Design the adapter that centres a servo motor on a robot's shoulder reducer and keeps the reducer's grease out of the motor. Take the flat housing seat, 204 mm across, as datum. The housing has a 100 mm H7 bore there, four M12 threads on a 170 mm circle at 45° to the vertical, two M6 threads on a 180 mm circle level with the axis, and a grease outlet, M10 × 1, 88 mm above the axis. The motor's face must stand 10 mm in front of the seat; it has a 114 mm pilot, 4 mm high, and four holes on the same 170 mm circle. A 50 mm gear hub turns through the middle at up to 5,100 rpm and must run within 0.05 mm of true. A 50 × 72 × 12 mm lip seal runs on it. Peak motor torque is 53 N m. 1,500 are needed a year.

Centring decides this part; strength hardly matters, since the M12 screws pass through and clamp it between motor and housing. At 53 N m each screw sees only 53 / (4 × 0.085) = 156 N. Aluminium 6061-T6, turned and then drilled, is enough.

The flange is 200 mm across and 10 mm thick, which sets the motor's distance. A recess 5 mm deep takes the motor's 4 mm pilot, and a 15 mm spigot enters the housing. Each fit has 0.02 mm of play, so the two together shift the hub by 0.02 mm; the bore's H7 tolerance can add 0.018 mm. That is 0.038 of the 0.05 mm, so the plate must add little: the spigot not under 99.98 mm, the recess not over 114.02 mm, and the recess true to the spigot within 0.01 mm on the dial, which shifts the hub by 0.005 mm. The 0.007 mm left lets the motor's pilot be 0.014 mm small, if shaft and hub are dead true to it. A pilot to h7 can be 0.035 mm small and would miss by 0.01 mm. A smaller recess is no cure, as it would keep out full-size pilots. So the plate must be pushed up in the bore while its M6 screws are tightened, and the motor let down in the recess before its M12 screws are. The two shifts, up to 0.0275 mm each, then oppose; at worst one stands alone, and with the 0.005 mm makes 0.033 mm. The 0.017 mm left is for shaft and hub, which may run out by 0.034 mm to the pilot on the dial.

The spigot also holds the seal, in a 72 mm bore 13 mm deep behind a 56 mm shoulder. The wall round it is 14 mm. Liquid gasket between flange and seat stops the grease that creeps past the spigot. Two 6.6 mm holes let the plate be screwed on before the motor comes, and a 13.5 mm hole keeps the grease outlet open.

CAD program (CadQuery, mm):

```python
"""Shoulder plate. The motor's face is z = 0, and z runs into the housing, whose seat is at z = 10; up is -y."""

import cadquery as cq

EDGE = 0.5
CLOSE_SLIP = 0.02
CLEAR = {3: 3.4, 4: 4.5, 5: 5.5, 6: 6.6, 8: 9, 10: 11, 12: 13.5, 16: 17.5, 20: 22}

MOTOR_CIRCLE = 170
MOTOR_SCREW = 12
MOTOR_PILOT = 114
OUTLET_RISE = 88
PLATE_SCREW_CIRCLE = 180

THICK = 10
HEIGHT = 25
PLATE_R = 200 / 2
SPIGOT_R = (100 - CLOSE_SLIP) / 2
PILOT_R = (MOTOR_PILOT + CLOSE_SLIP) / 2
BORE_R = 56 / 2
SEAT_R = 72 / 2

# (radius, z) corners, each free edge chamfered
profile = [
    # outside
    (PLATE_R - EDGE, 0),
    (PLATE_R, EDGE),
    (PLATE_R, THICK - EDGE),
    (PLATE_R - EDGE, THICK),
    (SPIGOT_R, THICK),
    (SPIGOT_R, HEIGHT - EDGE),
    (SPIGOT_R - EDGE, HEIGHT),
    # bore
    (SEAT_R + EDGE, HEIGHT),
    (SEAT_R, HEIGHT - EDGE),
    (SEAT_R, 12),
    (BORE_R + EDGE, 12),
    (BORE_R, 12 - EDGE),
    (BORE_R, 5 + EDGE),
    (BORE_R + EDGE, 5),
    (PILOT_R, 5),
    (PILOT_R, EDGE),
    (PILOT_R + EDGE, 0),
]

piece = cq.Workplane("XZ").polyline(profile).close().revolve(360, (0, 0, 0), (0, 1, 0))

result = (
    piece.copyWorkplane(cq.Workplane("XY"))
    # motor screws
    .polarArray(MOTOR_CIRCLE / 2, 45, 360, 4)
    .circle(CLEAR[MOTOR_SCREW] / 2)
    .cutBlind(THICK + 1)
    # plate screws
    .polarArray(PLATE_SCREW_CIRCLE / 2, 0, 360, 2)
    .circle(CLEAR[6] / 2)
    .cutBlind(THICK + 1)
    # way to the outlet
    .pushPoints([(0, -OUTLET_RISE)])
    .circle(CLEAR[12] / 2)
    .cutBlind(16)
)
```
